This floor plate carries a small indoor robot car, 1.05 kg laden, on four drive units beneath it, axles at y ±56.5. From its middle (mm, y rearward) it takes end walls at y ±90.75 with 10 mm tabs at x ±31 and M3 screws at ±40.5; 10 mm windscreen tabs at (±33.5, −35.25); and 12 mm wide drive brackets at x ±22.55 and ±43.85, y ±36.5, all 2.5 thick. M3 screws hold a circuit board at (±18.5, −13) and (7.5, −56.5) and a battery holder at (±10, 34.5); a 13.2 × 8.6 switch snaps in at (32.5, 79.5).

Plugs pass at (±27, 0), (−7, −11), (5, −11), (0, 80.5) and (0, −83). The drives' upper nuts touch the underside, inboard of the inner brackets. Pupils may add encoder discs at (±15, −56.5) and, in place of the circuit board and the battery holder (41 × 77 mm, long side along y), driver modules on 37 mm hole squares centred at y 5.5 and 52.5. Tyres start at x ±48; 1,000 a year.

Nearly everything here is a hole in a flat plate, so I laser-cut it from 2.5 mm acrylic, 92 × 188 mm. That leaves 2 mm to each tyre and lets the plate stand 2 mm proud of the end walls.

Tab and bracket slots have 0.3 mm play. The outer brackets lie in open notches, so they can be added after the drive unit. Beside each inner bracket a 7 × 10 mm window lets a spanner reach the upper nut. The rear two windows swallow the front holes of the rear module square, so a module there gets only two screws. A 26 × 12 mm opening serves both board plugs, and 5 × 44 mm slots pass the motor plugs.

Even with all 10.3 N at mid-span, the moment at the plug opening's rear edge is 265 N mm. The 56 mm of plate left there has a modulus of 58 mm³, so 4.5 MPa. The weak place is the 1.85 mm strip outside the end-wall slots, which a hard bump could crack.

The model, in build123d:

```python
"""Base."""

from build123d import *

WHEELBASE = 113
BODY_W, BODY_L, SHEET = 92, 188, 2.5
SCREEN_Y = -36.5  # front face of the windshield
LEDGE = 2  # by which the flat plates overhang the upright ones
CORNER_R = 0.8
TAB_W, TAB_X, TAB_PLAY = 10, 31, 0.3
SCREW_X, SCREW_HOLE = 40.5, 3.2
LEG_TAB_X = 33.5
DRIVER_PITCH, DRIVER_Y = 37, (5.5, 52.5)  # two squares of holes for driver modules; the front two holes carry the control board
LEAD_SLOT, LEAD_SLOT_X, CUT_R = (5, 44), 27, 1.5  # a motor plug passes through
ENCODER_SLOT, ENCODER_NOTCH, ENCODER_X = (5.5, 23), (9, 6), 15
NOSE_HOLE_X = 7.5
SWITCH_CUT, SWITCH_AT = (13.4, 8.8), (32.5, 79.5)  # KCD11 rocker switch
PLUG_CUT = (26, 12)  # lets the battery's and the switch's plug reach the board
SUPPLY_CUT, SUPPLY_CUT_Y = (12, 11), 80.5  # the holder's leads go down here, plug first
SENSOR_CUT, SENSOR_CUT_Y = (12, 8), -83  # a plug reaches the range sensor's pins from below
SPANNER_CUT = (7, 10)  # room to turn or hold each upper motor nut
STEM_W = 12
MOTOR_X = 33.2  # middle of the gear case, from the middle of the car
CASE_T = 18.8
FIX_X = 20
CELL_PITCH = 20
HOLDER_Y = 34.5
BOARD_Y = -32
SOCKET_ROW_Y = 21
END_Y = BODY_L / 2 - LEDGE - SHEET / 2  # middle of grille and rear wall
SCREEN_MID = SCREEN_Y + SHEET / 2
BRACKET_Y = WHEELBASE / 2 - FIX_X
INNER_BRACKET_X = MOTOR_X - (CASE_T + SHEET) / 2
SIDES = (-1, 1)


def pair(x, y=0):
    """Two places, left and right of the middle."""
    return [(s * x, y) for s in SIDES]


def mortises(*rows):
    """Slots for a plate's two tabs and holes for its two screws, at each y."""
    with BuildSketch(mode=Mode.PRIVATE) as sketch:
        for y in rows:
            with Locations(pair(TAB_X, y)):
                Rectangle(TAB_W + TAB_PLAY, SHEET + TAB_PLAY)
            with Locations(pair(SCREW_X, y)):
                Circle(SCREW_HOLE / 2)
    return sketch.sketch


with BuildPart() as base:
    with BuildSketch():
        RectangleRounded(BODY_W, BODY_L, CORNER_R)
        add(mortises(-END_Y, END_Y), mode=Mode.SUBTRACT)
        with Locations(pair(LEG_TAB_X, SCREEN_MID)):
            Rectangle(TAB_W + TAB_PLAY, SHEET + TAB_PLAY, mode=Mode.SUBTRACT)
        with GridLocations(2 * INNER_BRACKET_X, 2 * BRACKET_Y, 2, 2):
            Rectangle(SHEET + TAB_PLAY, STEM_W + TAB_PLAY, mode=Mode.SUBTRACT)
        with GridLocations(2 * INNER_BRACKET_X - SPANNER_CUT[0], 2 * BRACKET_Y, 2, 2):
            RectangleRounded(*SPANNER_CUT, SHEET / 2, mode=Mode.SUBTRACT)
        with GridLocations(BODY_W, 2 * BRACKET_Y, 2, 2):  # outer brackets
            Rectangle(BODY_W - 2 * MOTOR_X - CASE_T + TAB_PLAY, STEM_W + TAB_PLAY, mode=Mode.SUBTRACT)
        with Locations(pair(LEAD_SLOT_X)):
            RectangleRounded(*LEAD_SLOT, CUT_R, mode=Mode.SUBTRACT)
        with Locations([(0, y) for y in DRIVER_Y]), GridLocations(DRIVER_PITCH, DRIVER_PITCH, 2, 2):
            Circle(SCREW_HOLE / 2, mode=Mode.SUBTRACT)
        with Locations(pair(ENCODER_X, -WHEELBASE / 2)):  # room for encoder discs on the front shafts
            Rectangle(*ENCODER_SLOT, mode=Mode.SUBTRACT)
            Rectangle(*ENCODER_NOTCH, mode=Mode.SUBTRACT)
        with Locations(pair(NOSE_HOLE_X, -WHEELBASE / 2)):
            Circle(SCREW_HOLE / 2, mode=Mode.SUBTRACT)
        with Locations(SWITCH_AT):
            Rectangle(*SWITCH_CUT, mode=Mode.SUBTRACT)
        with Locations(pair(CELL_PITCH / 2, HOLDER_Y)):
            Circle(SCREW_HOLE / 2, mode=Mode.SUBTRACT)
        for size, y in ((SENSOR_CUT, SENSOR_CUT_Y), (PLUG_CUT, BOARD_Y + SOCKET_ROW_Y), (SUPPLY_CUT, SUPPLY_CUT_Y)):
            with Locations((0, y)):
                RectangleRounded(*size, CUT_R, mode=Mode.SUBTRACT)
    extrude(amount=SHEET)

result = base.part
```
